- Joins the flat-sided housing of a hanging ionizer probe to the round tube above it, and closes the housing. 2400 a year, four per unit.
- Datum: the housing's mouth, heights upward, all centred.
- Housing: 20 × 32 mm outside with 2.5 mm corners, 17 × 29 mm inside with 1.5 mm corners. A 7 kV module stands in it, its top 39 mm below the mouth, with a loop of wire above.
- Round collar: Ø19, bore 12.2 mm, lower end at 26 mm.
- Tube: Ø12, bore 9 mm, ending inside the collar at 38 mm.
- Four thin wires in one sleeve pass from tube to housing.
- It carries the housing and module, about 80 g (55 g of it the module), and side knocks.
- It hangs in clean air flowing down at 0.45 m/s. Dust must find no ledge, and the surface is wiped with diluted isopropanol.
- It must not feed a flame.

The shape has to change from a 20 × 32 mm rectangle to a 19 mm circle within 26 mm. Injection moulding makes that form in one piece and suits 2400 a year. ABS V0 is flame-retardant, as a cover over a high-voltage module should be.

Flat sides continue the housing's outline. A conical shoulder then leads to the round neck, so no level ledge collects dust.

A 6 mm skirt of 16.6 × 28.6 mm enters the housing with 0.2 mm a side for cement. On top, a 12 mm spigot of Ø12 fills the collar's bore up to the tube's end. Both joints locate the parts before the cement sets and take side knocks on plastic.

The hollow lies 2.8 mm inside the outer faces. That is the housing's 1.5 mm wall, the 0.2 mm gap and about 1.1 mm of skirt, so the inner wall runs straight past the joint and the core pulls out downward. The wire bore tapers from 8.6 to 8.3 mm. Draft is at least half a degree.

The part in FreeCAD (millimetres):

```python
"""Cap."""

import math

import FreeCAD as App
import Part
from FreeCAD import Vector

TUBE_D, TUBE_WALL, TUBE_END = 12, 1.5, 310
COLLAR_D = 19
COLLAR_END = 322
BODY_X = 20
BODY_Y = 32
BODY_R = 2.5
BODY_WALL = 1.5
BODY_TOP = 348
GLUE_GAP = 0.2
DRAFT = 1

SLOPE = math.tan(math.radians(DRAFT / 2))


def rounded_wire(x, y, r, z):
    """A rounded rectangle about the Z axis, at height z."""
    a, b = x / 2, y / 2
    up = Vector(0, 0, 1)
    return Part.Wire([
        Part.makeLine(Vector(a, r - b, z), Vector(a, b - r, z)),
        Part.makeCircle(r, Vector(a - r, b - r, z), up, 0, 90),
        Part.makeLine(Vector(a - r, b, z), Vector(r - a, b, z)),
        Part.makeCircle(r, Vector(r - a, b - r, z), up, 90, 180),
        Part.makeLine(Vector(-a, b - r, z), Vector(-a, r - b, z)),
        Part.makeCircle(r, Vector(r - a, r - b, z), up, 180, 270),
        Part.makeLine(Vector(r - a, -b, z), Vector(a - r, -b, z)),
        Part.makeCircle(r, Vector(a - r, r - b, z), up, 270, 360),
    ])


def drafted_block(x, y, r, start, end):
    """A rounded block that narrows from start to end."""
    d = abs(end - start) * SLOPE
    wires = [rounded_wire(x, y, r, start), rounded_wire(x - 2 * d, y - 2 * d, r - d, end)]
    return Part.makeLoft(wires, True, True)


def bottle(inset, start):
    """The cap's form: flat sides, a conical shoulder and a round neck."""
    top, neck = BODY_TOP - COLLAR_END - inset, COLLAR_D / 2 - inset
    form = drafted_block(BODY_X - 2 * inset, BODY_Y - 2 * inset, BODY_R - inset / 2, start, top)
    points = [(0, start), (20, start), (20, 11 - inset), (neck, 19 - inset), (neck - 0.3, top), (0, top), (0, start)]
    profile = Part.Face(Part.makePolygon([Vector(x, 0, z) for x, z in points]))
    return form.common(profile.revolve(Vector(0, 0, 0), Vector(0, 0, 1), 360))


skirt, top, bore = 6, BODY_TOP - COLLAR_END, TUBE_D / 2 - TUBE_WALL
cap = bottle(0, 0)
cap = cap.fuse(drafted_block(
    BODY_X - 2 * (BODY_WALL + GLUE_GAP), BODY_Y - 2 * (BODY_WALL + GLUE_GAP), BODY_R - BODY_WALL, 0, -skirt))
height = COLLAR_END - TUBE_END
cap = cap.fuse(Part.makeCone(TUBE_D / 2, TUBE_D / 2 - height * SLOPE, height, Vector(0, 0, top)))
cap = cap.cut(bottle(2.8, -skirt))
height = BODY_TOP - TUBE_END
cap = cap.cut(Part.makeCone(bore, bore - height * SLOPE, height))

result = cap.removeSplitter()
Part.show(result)
```
